The flexible body of a vacuum cup for wet food goes by hand onto a steel spigot. Depths run down the axis from the spigot's flat shoulder, 20.2 mm across.

- Spigot diameters: 14.5 mm to depth 2; 13 from 2.75 to 7; a collar of 16 from 7.3 to 8.6; a 20 degree taper to 11 at 15.5; 11 to the end at 17.
- Spigot corner radii: 2 at both taper ends, 1 on the collar's back, 0.3 at the end, 0.5 elsewhere.
- Lip 51 mm across, at most 74 mm below the shoulder; nothing wider than 60 mm.
- Holds 32.4 N down and 21.4 N sideways at -40 kPa.
- Lifts 16.2 N by 20 mm on vacuum alone; settles on faces tilted 10 degrees.
- Airtight on the spigot, with no loose items.
- -25 to 90 °C, food contact; scraps must trip a metal detector.
- 5,000 a year, one simple mould set.

Lifting 20 mm within a 74 mm height calls for two folds: a third would add about 16 mm to the 65 mm body. Silicone stays soft at -25 °C and stands the hot wash, and a little iron makes scraps detectable.

The 47.8 mm lower crest and 27.2 mm waists give a mean of 37.5 mm, so the vacuum shuts that fold with 44 N against the 32.4 N pull. Walls are about 3 mm at the waists, to bear the air pressure, and about 1.5 mm under the crests, to hinge. Small domes under the folds stop wet faces from clinging. The lip thins to a 0.3 mm edge to follow the food.

The socket copies the spigot 0.9 mm smaller on each side, so it seals without a clamp. Its throat is 0.5 mm longer than the spigot's, to keep the neck tight.

Transfer moulding on a solid core is simple: the body strips off.

The part in FreeCAD (millimetres):

```python
"""Bellows. Z runs up from the lip plane. The spigot's shoulder sits at Z = 65, and the heights in SPIGOT count from there, negative downward."""

import FreeCAD as App
import Part
from FreeCAD import Vector
from math import atan, cos, degrees, radians, sin, tan

BELLOWS_H = 65
NECK_D = 28.5  # as moulded; the spigot swells it by about 1 mm
NECK_EDGE_R = 0.3
NECK_BLEND_R = 10
UPPER_CREST_D = 54.2
LOWER_CREST_D = 47.8
CREST_R = 1.5
WAIST_D = 27.2
WAIST_R = 1.1
LOWER_WAIST_Z = 7.5
UPPER_CONE_SLOPE = 50
LOWER_CONE_SLOPE = 40
FOLD_SLOPE = 25  # underside of both folds, and root of the lip
LIP_D = 51
LIP_DOME_D = 39.5  # outside this the lip curves down to its edge
LIP_EDGE = 0.3
PADS = 6
UPPER_PAD = (42, 4.7, 0.65)
LOWER_PAD = (40, 3.7, 0.55)
WAIST_WALL = 2.8
CREST_WALL = 1.2
CONE_WALL_LOW = 2.4  # the large cone keeps its shape while the folds shut
CONE_WALL_HIGH = 4.5
ROOF_R = 5  # a cove between cone and roof, which a finger wipes clean
GULLET_R = 0.8  # inside the crests
LIP_WALL = 1.4  # where the dome begins
LIP_LAND = 0.5  # flat sealing edge
GRIP = 0.9  # a side: the socket is the spigot's shape, moulded smaller by 10% of the neck's wall, and seals from end to end
NIP = 0.5  # the throat is this much longer than the room between the spigot's collar and shoulder, so no gap opens there
PILOT_D, PILOT_L = 14.5, 2
STEM_D, STEM_L = 13, 5
COLLAR_D, COLLAR_L = 16, 1.6
NOSE_D, NOSE_L = 11, 1.5  # enters the throat freely and keeps the cup straight
LEAD_IN = 20  # degrees from the axis
LEAD_OUT = 80  # the collar's back
LEAD_IN_R = 2  # at both ends of the lead-in
LEAD_OUT_R = 1  # the throat rolls over it when the cup is pulled off
SPIGOT_R = 0.5  # no edge may cut the rubber
NOSE_R = 0.3


def rise(crest_d, slope):
    """Height between a waist and the crest next to it."""
    run = (crest_d - WAIST_D) / 2 - CREST_R - WAIST_R
    return run * tan(radians(slope)) + (CREST_R + WAIST_R) / cos(radians(slope))


LOWER_CREST_Z = LOWER_WAIST_Z + rise(LOWER_CREST_D, FOLD_SLOPE)
UPPER_WAIST_Z = LOWER_CREST_Z + rise(LOWER_CREST_D, LOWER_CONE_SLOPE)
UPPER_CREST_Z = UPPER_WAIST_Z + rise(UPPER_CREST_D, FOLD_SLOPE)
COLLAR_Z = -PILOT_L - STEM_L
LEAD_IN_Z = COLLAR_Z - COLLAR_L
NOSE_Z = LEAD_IN_Z - (COLLAR_D - NOSE_D) / 2 / tan(radians(LEAD_IN)) - NOSE_L
ROOF_Z = BELLOWS_H + NOSE_Z + NOSE_R  # only the nose's rounding stands out, which leaves no pocket on the food side
SPIGOT = [  # radius and height of its corners, from the nose up
    (NOSE_D / 2, NOSE_Z),
    (NOSE_D / 2, NOSE_Z + NOSE_L),
    (COLLAR_D / 2, LEAD_IN_Z),
    (COLLAR_D / 2, COLLAR_Z - (COLLAR_D - STEM_D) / 2 / tan(radians(LEAD_OUT))),
    (STEM_D / 2, COLLAR_Z),
    (STEM_D / 2, -PILOT_L - (PILOT_D - STEM_D) / 2),
    (PILOT_D / 2, -PILOT_L),
    (PILOT_D / 2, 0),
]
SPIGOT_RADII = [NOSE_R, LEAD_IN_R, LEAD_IN_R, LEAD_OUT_R, SPIGOT_R, SPIGOT_R, SPIGOT_R, SPIGOT_R]
SOCKET = [(NOSE_D / 2 - GRIP, ROOF_Z)] + [
    (r - GRIP, BELLOWS_H + z - (NIP if LEAD_IN_Z <= z <= COLLAR_Z else 0)) for r, z in SPIGOT[1:]
]


def wall(centre, offset, slope):
    """A sloping wall as point and angle: the line that passes offset above a centre (below, if negative)."""
    return (centre[0] - offset * sin(radians(slope)), centre[1] + offset * cos(radians(slope))), slope


def wall_through(p, q):
    return p, degrees(atan((q[1] - p[1]) / (q[0] - p[0])))


def meet(first, second):
    """The corner of two walls."""
    ((r1, z1), a), ((r2, z2), b) = first, second
    along = ((r2 - r1) * sin(radians(b)) - (z2 - z1) * cos(radians(b))) / sin(radians(b - a))
    return r1 + along * cos(radians(a)), z1 + along * sin(radians(a))


def at_diameter(line, d):
    return meet(line, ((d / 2, 0), 90))


def walls(depth):
    """Lip, lower underside, lower cone, upper underside and upper cone, at a depth under the skin."""
    lower_waist = (WAIST_D / 2 + WAIST_R, LOWER_WAIST_Z)
    lower_crest = (LOWER_CREST_D / 2 - CREST_R, LOWER_CREST_Z)
    upper_crest = (UPPER_CREST_D / 2 - CREST_R, UPPER_CREST_Z)
    return [
        wall(lower_waist, -WAIST_R - depth, -FOLD_SLOPE),
        wall(lower_crest, depth - CREST_R, FOLD_SLOPE),
        wall(lower_crest, CREST_R - depth, -LOWER_CONE_SLOPE),
        wall(upper_crest, depth - CREST_R, FOLD_SLOPE),
        wall(upper_crest, CREST_R - depth, -UPPER_CONE_SLOPE),
    ]


def vec(p):
    """A point of the section, given as radius and height."""
    return Vector(p[0], 0, p[1])


def rounded_polyline(profile):
    """Edges through pairs of corner and radius; a radius of 0 leaves the corner square."""
    points = [vec(p) for p, _ in profile]
    edges = []
    last = points[0]
    for i in range(1, len(points) - 1):
        corner, radius = points[i], profile[i][1]
        if radius == 0:
            edges.append(Part.LineSegment(last, corner).toShape())
            last = corner
            continue
        back = (points[i - 1] - corner).normalize()
        ahead = (points[i + 1] - corner).normalize()
        half = back.getAngle(ahead) / 2
        start = corner + back * (radius / tan(half))
        end = corner + ahead * (radius / tan(half))
        middle = corner + (back + ahead).normalize() * (radius / sin(half) - radius)
        edges.append(Part.LineSegment(last, start).toShape())
        edges.append(Part.Arc(start, middle, end).toShape())
        last = end
    edges.append(Part.LineSegment(last, points[-1]).toShape())
    return edges


def tangent_arc(before, start, end):
    """An arc from start to end that carries on the line from before to start."""
    before, start, end = vec(before), vec(start), vec(end)
    chord = end - start
    length = chord.Length
    toward_middle = (start - before).normalize() + chord.normalize()
    middle = start + toward_middle * (length / toward_middle.Length**2)
    return Part.Arc(start, middle, end).toShape()


skin, stout, thin = walls(0), walls(WAIST_WALL), walls(CREST_WALL)
dome, under_dome = at_diameter(skin[0], LIP_DOME_D), at_diameter(walls(LIP_WALL)[0], LIP_DOME_D)
neck_foot, neck_top = at_diameter(skin[4], NECK_D), (NECK_D / 2, BELLOWS_H)
lower_gullet, upper_gullet = meet(thin[1], thin[2]), meet(thin[3], walls(CONE_WALL_LOW)[4])
cove = meet(walls(CONE_WALL_HIGH)[4], ((0, ROOF_Z), 0))
# Lip and folds thin outward from the waists; the cone thickens toward the neck.
thin_ends = (under_dome, lower_gullet, lower_gullet, upper_gullet)
lining = [wall_through(at_diameter(root, WAIST_D), end) for root, end in zip(stout, thin_ends)]
lining.append(wall_through(upper_gullet, cove))
outer = [meet(a, b) for a, b in zip(skin, skin[1:])]  # waist, crest, waist, crest
inner = [meet(a, b) for a, b in zip(lining, lining[1:])]
lip_edge = [(LIP_D / 2 - LIP_LAND, 0), (LIP_D / 2, 0), (LIP_D / 2, LIP_EDGE)]

outer_corners = list(zip(outer, [WAIST_R, CREST_R] * 2))
inner_corners = list(zip(inner, [WAIST_R + WAIST_WALL, GULLET_R] * 2))
socket_corners = list(zip(SOCKET, [0] + SPIGOT_RADII[1:]))  # the edge at the roof stays square, to seal at the very nose
section = rounded_polyline(
    [(dome, 0)]
    + outer_corners
    + [(neck_foot, NECK_BLEND_R), (neck_top, NECK_EDGE_R)]
    + socket_corners[::-1]
    + [(cove, ROOF_R)]
    + inner_corners[::-1]
    + [(under_dome, 0)]
)
section.append(tangent_arc(inner[0], under_dome, lip_edge[0]))
section += [Part.LineSegment(vec(p), vec(q)).toShape() for p, q in zip(lip_edge, lip_edge[1:])]
section.append(tangent_arc(outer[0], dome, lip_edge[-1]))
bellows = Part.Face(Part.Wire(section)).revolve(Vector(0, 0, 0), Vector(0, 0, 1), 360)

# A ring of pads under each fold, rooted in the wall.
pads = []
for underside, (circle_d, pad_d, pad_h) in ((skin[1], LOWER_PAD), (skin[3], UPPER_PAD)):
    ball_r = (pad_d**2 / 4 + pad_h**2) / (2 * pad_h)
    (r, z), _ = wall(at_diameter(underside, circle_d), ball_r - pad_h, FOLD_SLOPE)
    # The ball's seam and poles lie in the part that is cut away.
    ball = Part.makeSphere(ball_r)
    ball = ball.rotated(Vector(0, 0, 0), Vector(0, 0, 1), 90).rotated(Vector(0, 0, 0), Vector(1, 0, 0), 90)
    size = 4 * ball_r
    pad = ball.cut(Part.makeBox(size, size, size, Vector(-size / 2, -size / 2, pad_h + CREST_WALL / 2 - ball_r)))
    pad = pad.rotated(Vector(0, 0, 0), Vector(0, 1, 0), -FOLD_SLOPE).translated(Vector(r, 0, z))
    for i in range(PADS):
        pads.append(pad.rotated(Vector(0, 0, 0), Vector(0, 0, 1), i * 360 / PADS))

result = bellows.multiFuse(pads).removeSplitter()
Part.show(result)
```
